The head of a driverless cart needs a skin between two side plates, 341.6 mm apart, whose stepped outline it follows: front face from 113 to 238 mm above the floor, nose 116 mm deep, riser to 329 mm, top ending 315 mm behind the front.

In mm behind the front, height, and right of centre: the bumper has M4 screws at height 129, 0 and ±115 across, and a lead at 90. Two nose legs take M8 screws 22 behind, ±140 across. Behind the front, a 2 mm steel beam holds the nuts of the bumper screws and carries the legs. On the riser, a scanner bracket has M4 screws at height 264, 56 and 88 across, and its lead at 290/72; a beacon has them at heights 262 and 306, -62 across, and its lead at 292/-50. A control panel is screwed on with M4 at 135 and 299 behind, ±157 across; its switches hang between 142 and 287, ±141. Bumper and scanner bracket hold their leads in grommets, whose flanges, 11.5 mm across, stand 2 mm out of their backs. Warm air must escape. Indoors; 300 a year.

One strip can make front, nose, riser and top, so I bend it from a single laser-cut blank with three bends of 3 mm inside radius. The beam backs the bumper and the legs; scanner, beacon and switches are light, and 1.2 mm DC01 is stiff enough once it is welded between the sides; the seams are ground flush and the housing is powder-coated.

A window of 160 x 292 mm with 8 mm corners clears the switches and leaves a frame for the panel. Panel and scanner bracket are screwed on from outside, so their screws get 5.4 mm holes for pressed-in M4 nuts. Bumper and beacon screws pass through 4.5 mm holes, the legs' M8 screws through 9 mm ones.

The leads have 13 mm holes, which leave room for a grommet's flange. Eight 4 mm vents sit high in the riser, where warm air gathers. All these holes are cut in the flat.

The model, in FreeCAD:

```python
"""Housing top."""

import math

import FreeCAD as App
import Part
from FreeCAD import Vector

SKIN_T, HEAD_HALF, HOUSING_R = 1.2, 172, 3
HEAD_IN = HEAD_HALF - SKIN_T
NOSE_X, STEP_X, HEAD_REAR = -293, -177, 22
CHIN_Z = 113
NOSE_Z = 238
PANEL_Z = 329
WINDOW_X, WINDOW_HALF = (-156, 4), 146
PANEL_SCREWS = [(x, y) for x in (-158, 6) for y in (-157, 157)]
SCANNER_AT = (-228, 72)
SCANNER_LEAD_Z = 290
BRACKET_SCREW = (16, 264)
VENT_AT, VENT_D, VENT_PITCH, VENT_COUNT = (104, 309), 4, 8, (4, 2)  # in the step, over the scanner
BEACON_AT = (-62, 284)
BEACON_SCREW = 22
BEACON_LEAD = (-50, 292)
BUMPER_Z = 129
BUMPER_SCREW_Y = (-115, 0, 115)
BUMPER_LEAD_Y = 90
NOSE_CASTER_AT = (-271, 140)
LEAD_HOLE = 13  # clears the small grommet's flange
CLEAR = {3: 3.4, 4: 4.5, 5: 5.5, 6: 6.6, 8: 9}
CLINCH = {4: (5.4, 7.9, 2), 5: (6.4, 8.7, 2), 6: (8.7, 11, 4)}  # hole, body, height
SIDES = (-1, 1)
X, Y, Z = Vector(1, 0, 0), Vector(0, 1, 0), Vector(0, 0, 1)


def outline(corners):
    """A face through corners (u, v), or (u, v, radius) where they are rounded."""
    points = [Vector(c[0], c[1], 0) for c in corners]
    bends = []
    for k, p in enumerate(points):
        radius = corners[k][2] if len(corners[k]) > 2 else 0
        if not radius:
            bends.append((p, None, p))
            continue
        back = (points[k - 1] - p).normalize()
        ahead = (points[(k + 1) % len(points)] - p).normalize()
        angle = back.getAngle(ahead) / 2
        reach = radius / math.tan(angle)
        middle = p + (back + ahead).normalize() * (radius / math.sin(angle) - radius)
        bends.append((p + back * reach, middle, p + ahead * reach))
    edges = []
    for k, (start, middle, end) in enumerate(bends):
        if middle is not None:
            edges.append(Part.Arc(start, middle, end).toShape())
        edges.append(Part.LineSegment(end, bends[(k + 1) % len(bends)][0]).toShape())
    return Part.Face(Part.Wire(edges))


def bent(path, t, radii=None):
    """The section of a sheet bent along the centre line path; the inside radii are t unless given."""
    points = [Vector(u, v, 0) for u, v in path]
    ways = [(b - a).normalize() for a, b in zip(points, points[1:])]
    left, right = [], []
    for k, p in enumerate(points):
        before, after = ways[max(k - 1, 0)], ways[min(k, len(ways) - 1)]
        across = Z.cross(before + after) * (t / 2 / (1 + before.dot(after)))
        turn = before.cross(after).z
        r = radii[k - 1] if radii and abs(turn) > 1e-9 else t
        inner, outer = (r, r + t) if abs(turn) > 1e-9 else (0, 0)
        left.append(((p + across).x, (p + across).y, inner if turn > 0 else outer))
        right.append(((p - across).x, (p - across).y, outer if turn > 0 else inner))
    return outline(left + right[::-1])


def holes(origin, u, v, depth, *groups):
    """Cylinders for round holes, centred in the plane of u and v: groups of (diameter, centres)."""
    return [
        Part.makeCylinder(d / 2, depth, origin + u * a + v * b, u.cross(v))
        for d, centres in groups
        for a, b in centres
    ]


BRACKET_SCREWS = [(SCANNER_AT[1] + s * BRACKET_SCREW[0], BRACKET_SCREW[1]) for s in SIDES]
BEACON_SCREWS = [(BEACON_AT[0], BEACON_AT[1] + s * BEACON_SCREW) for s in SIDES]
NOSE_POSTS = [(NOSE_CASTER_AT[0], s * NOSE_CASTER_AT[1]) for s in SIDES]
BUMPER_SCREWS = [(y, BUMPER_Z) for y in BUMPER_SCREW_Y]


def make_housing_top():
    """Front, nose, step and panel frame; welded between the sides and ground flush. x runs to the rear from 293 mm behind the front, y to the right from the centre, z up from the floor."""
    half = SKIN_T / 2
    path = [(NOSE_X + half, CHIN_Z), (NOSE_X + half, NOSE_Z - half), (STEP_X + half, NOSE_Z - half), (STEP_X + half, PANEL_Z - half), (HEAD_REAR, PANEL_Z - half)]
    window = [(x, y, 8) for x, y in ((WINDOW_X[0], -WINDOW_HALF), (WINDOW_X[1], -WINDOW_HALF), (WINDOW_X[1], WINDOW_HALF), (WINDOW_X[0], WINDOW_HALF))]
    vents = [
        (VENT_AT[0] + (i - (VENT_COUNT[0] - 1) / 2) * VENT_PITCH, VENT_AT[1] + (j - (VENT_COUNT[1] - 1) / 2) * VENT_PITCH)
        for i in range(VENT_COUNT[0])
        for j in range(VENT_COUNT[1])
    ]

    section = bent(path, SKIN_T, [HOUSING_R] * 3)
    section.Placement = App.Placement(Vector(0, -HEAD_IN, 0), App.Rotation(X, 90))
    top = section.extrude(Vector(0, 2 * HEAD_IN, 0))

    opening = outline(window)
    opening.translate(Vector(0, 0, PANEL_Z - SKIN_T))
    cuts = holes(Vector(NOSE_X, 0, 0), Y, Z, SKIN_T, (CLEAR[4], BUMPER_SCREWS), (LEAD_HOLE, [(BUMPER_LEAD_Y, BUMPER_Z)]))
    cuts.append(opening.extrude(Vector(0, 0, SKIN_T)))
    cuts += holes(Vector(0, 0, 0), X, Y, PANEL_Z, (CLINCH[4][0], PANEL_SCREWS), (CLEAR[8], NOSE_POSTS))
    cuts += holes(Vector(STEP_X, 0, 0), Y, Z, SKIN_T, (CLINCH[4][0], BRACKET_SCREWS), (CLEAR[4], BEACON_SCREWS), (LEAD_HOLE, [(SCANNER_AT[1], SCANNER_LEAD_Z), BEACON_LEAD]), (VENT_D, vents))
    return top.cut(cuts)


result = make_housing_top()
Part.show(result)
```
